A connector box hangs on the side of a robot's column, and this part closes its top and one long side so that a small fan can keep the inside under suction. Measured out from the column wall and up from the underside of the box floor, the box's steel frame is 96 mm wide and 216.5 mm high and ends 185 mm out; there it has flanges turned back toward the column, 66 mm deep at the sides and 56 mm deep at the top, which can take nuts. The opposite side has its own 1.5 mm sheet, 216 mm high, whose top edge should be covered. A sensor lead must be tied to the inside of the long wall, 37 mm out and 190 mm up. The part must be earthed and easy to remove; 200 a year.

One sheet with one bend covers both faces and leaves no seam along the top corner. The wall is 184 mm long and 218 mm high, and the top is 99 mm wide, so it reaches over the edge of the opposite sheet. The sheet begins 1 mm from the column, so it never has to be forced into place.

I use 1.5 mm aluminium 5052-H32, laser cut and folded. It takes an inside radius of one thickness, where hard 6061-T6 may crack.

Two M3 screws hold the wall and two M4 screws hold the top, all in the frame's flanges. Toothed washers under their heads cut through the anodising and earth the hood. A fifth hole, for M3, takes the mount for the sensor lead. Tumbling breaks the edges that a hand meets.

CAD program (CadQuery, mm):

```python
"""Box hood. y runs out from the column's middle, so the column wall is at y = 220; the underside of the box floor is at z = 321."""

import cadquery as cq

COLUMN_HALF = 220
SHEET = 1.5
BOX_X = (-101, -2)
BOX_Y = 405
BOX_Z = (321, 539)
BOX_MID = sum(BOX_X) / 2
CLEARANCE = {3: 3.4, 4: 4.5}


def about(middle, size):
    return middle - size / 2, middle + size / 2


BOX_SIDE_SCREWS = [(347, z) for z in (374, 513)]
BOX_TOP_SCREWS = [(x, 360) for x in about(BOX_MID, 60)]
TIE_SCREW = (257, 511)

y = (COLUMN_HALF + 1, BOX_Y)

# The bent sheet: a side wall and a top, with an outer bend radius of 2 SHEET
hood = (
    cq.Workplane("XZ", origin=(0, y[0], 0))
    .moveTo(BOX_X[1], BOX_Z[0])
    .lineTo(BOX_X[1], BOX_Z[1] - 2 * SHEET)
    .tangentArcPoint((BOX_X[1] - 2 * SHEET, BOX_Z[1]), relative=False)
    .lineTo(BOX_X[0], BOX_Z[1])
    .lineTo(BOX_X[0], BOX_Z[1] - SHEET)
    .lineTo(BOX_X[1] - 2 * SHEET, BOX_Z[1] - SHEET)
    .tangentArcPoint((BOX_X[1] - SHEET, BOX_Z[1] - 2 * SHEET), relative=False)
    .lineTo(BOX_X[1] - SHEET, BOX_Z[0])
    .close()
    .extrude(-(y[1] - y[0]))
)

# Clearance holes
hood = (
    hood.copyWorkplane(cq.Workplane("YZ", origin=(BOX_X[1], 0, 0)))
    .pushPoints([*BOX_SIDE_SCREWS, TIE_SCREW])
    .hole(CLEARANCE[3], SHEET)
    .copyWorkplane(cq.Workplane("XY", origin=(0, 0, BOX_Z[1])))
    .pushPoints(BOX_TOP_SCREWS)
    .hole(CLEARANCE[4], SHEET)
)

result = hood
```
